The outlet stem of a steel funnel ends in a glass receiver, with a gasket between their flanges. A ring on top of the steel flange presses it down. Three identical pieces form the ring, and this is one of them.

Heights are from the flange's top face.
- **Stem:** 48 mm tube. The flange is 70 mm across, with a weld bead of up to 2 mm where it meets the stem.
- **Above:** the funnel's cone starts at 32.5 mm. Flange and cone are both welded on before the ring is fitted.
- **Screws:** three M5 come up from below at 120°, 44 mm from the axis. Thumb nuts, 16 mm across and 15 mm high, press on the ring with 400 N each.
- **Separation:** when the funnel is lifted off, the screws stay behind and the ring stays whole on the stem.
- **Exposure:** 5 to 80 °C, water and ethanol.
- **Quantity:** 1,500 a year.

The ring is trapped between a flange and a cone that are already welded to the stem, so it has to be assembled round the tube. It must also hold together with no screws in it.

Each piece therefore ends in half laps, 6 mm thick in a 12 mm ring, and each lap has two holes. The outer one, 5.5 mm, lets the M5 screw pass. The inner one, 31 mm from the axis, takes a 3 mm steel pin set in epoxy, which keeps the ring closed when the screws have gone. The laps are arranged so that all three pieces come from one mould.

The bore clears the stem by 0.3 mm. At both faces it opens at 45° over the last 2 mm, so the ring lies flat on the flange and not on the weld bead. Lugs reach out to 54 mm to carry the nuts, which press outside the flange's edge.

The material is phenolic, compression moulded with 1° of draft. It is stiff under the nuts and does not soften at 80 °C.

The part in OpenSCAD (millimetres):

```openscad
// Stem segment. Of the ring whose laps are pinned together round the stem.
// z = 0 is the ring's mid-height, 6 mm above the flange's top face.

$fn = 192;

DRAFT = 1;
STEM_D = 48;
RING_R = 45;
RING_H = 12;
LUG_R = 54;
LUG_W = 36;
LAP = 6;
NECK_BOLT_R = 44;
LAP_PIN_R = 31;
M5_CLEAR = 5.5;
PIN_D = 3;

CHAMFER = 2.5;
LAP_FILLET = 3;
bore = STEM_D / 2 + 0.3;
eps = 0.01;

// where the drafted wall ends and its chamfer begins
wall_h = RING_H / 2 - CHAMFER * cos(DRAFT);
wall_in = wall_h * tan(DRAFT);

// Section of a half ring, out to a drafted and chamfered wall.
module wall_section(inner, outer) {
    polygon([
        [inner, 0],
        [outer, 0],
        [outer - wall_in, wall_h],
        [outer - RING_H / 2 * tan(DRAFT) - CHAMFER, RING_H / 2],
        [inner, RING_H / 2]
    ]);
}

module lug() {
    corner = (LUG_R + LUG_W / 2 - CHAMFER) / sqrt(2);
    intersection_for (side = [[0, LUG_R], [90, LUG_W / 2], [-90, LUG_W / 2],
                              [45, corner], [-45, corner]])
        rotate(side[0])
            rotate([90, 0, 0])
                linear_extrude(4 * LUG_R, center = true)
                    wall_section(-LUG_W, side[1]);
}

// A bolt hole with draft, narrowest at z = 0.
module cored(d, height) {
    translate([0, 0, -eps])
        cylinder(h = height + eps, r1 = d / 2, r2 = d / 2 + height * tan(DRAFT));
}

module stem_bore() {
    rotate_extrude()
        polygon([
            [0, -eps],
            [bore, -eps],
            [bore, 0],
            [bore + 0.1, RING_H / 2 - 2],
            [bore + 2.1, RING_H / 2],
            [bore + 2.1 + eps, RING_H / 2 + eps],
            [0, RING_H / 2 + eps]
        ]);
}

// Everything on the +y side of the origin.
module half_space() {
    translate([-2 * LUG_R, 0, -2 * LUG_R])
        cube(4 * LUG_R);
}

// Rounds the edge between the lap's face and an end face that leans back by tilt.
module lap_rounding(tilt) {
    r = LAP_FILLET;
    skew = asin(sin(tilt) * sin(DRAFT));
    x = -r * (1 - sin(skew)) / cos(skew);
    steps = 24;
    rotate([DRAFT, 0, 0])
        rotate([0, -tilt, 0])
            linear_extrude(RING_H, center = true)
                polygon([
                    [eps, eps],
                    for (i = [0 : steps])
                        let (a = 90 + (skew - 90) * i / steps)
                            [x + r * cos(a), -r + r * sin(a)]
                ]);
}

// The upper half of a segment, with its tongue at 60 degrees.
module half_segment() {
    difference() {
        union() {
            rotate_extrude()
                wall_section(0, RING_R);
            for (a = [-60, 60])
                rotate(a)
                    lug();
        }
        stem_bore();
        rotate(60) {
            translate([0, LAP - 0.1, 0])
                rotate([DRAFT, 0, 0])
                    half_space();
            translate([LUG_R - wall_in, LAP - 0.1 - wall_in, wall_h]) {
                lap_rounding(DRAFT);
                lap_rounding((90 + DRAFT) / 2);
            }
            translate([NECK_BOLT_R, 0, 0])
                cored(M5_CLEAR, RING_H);
        }
        rotate(-60)
            translate([0, LAP + 0.1, 0])
                rotate([-DRAFT, 0, 0])
                    mirror([0, 1, 0])
                        half_space();
    }
}

// A third of a backing ring, with a half lap at each screw.
module segment() {
    half_segment();
    rotate([180, 0, 0])
        half_segment();
}

difference() {
    segment();
    for (a = [-60, 60], flip = [0, 180])  // dowels set in epoxy
        rotate(a)
            translate([LAP_PIN_R, 0, 0])
                rotate([flip, 0, 0])
                    cored(PIN_D + 0.05, RING_H);
}
```
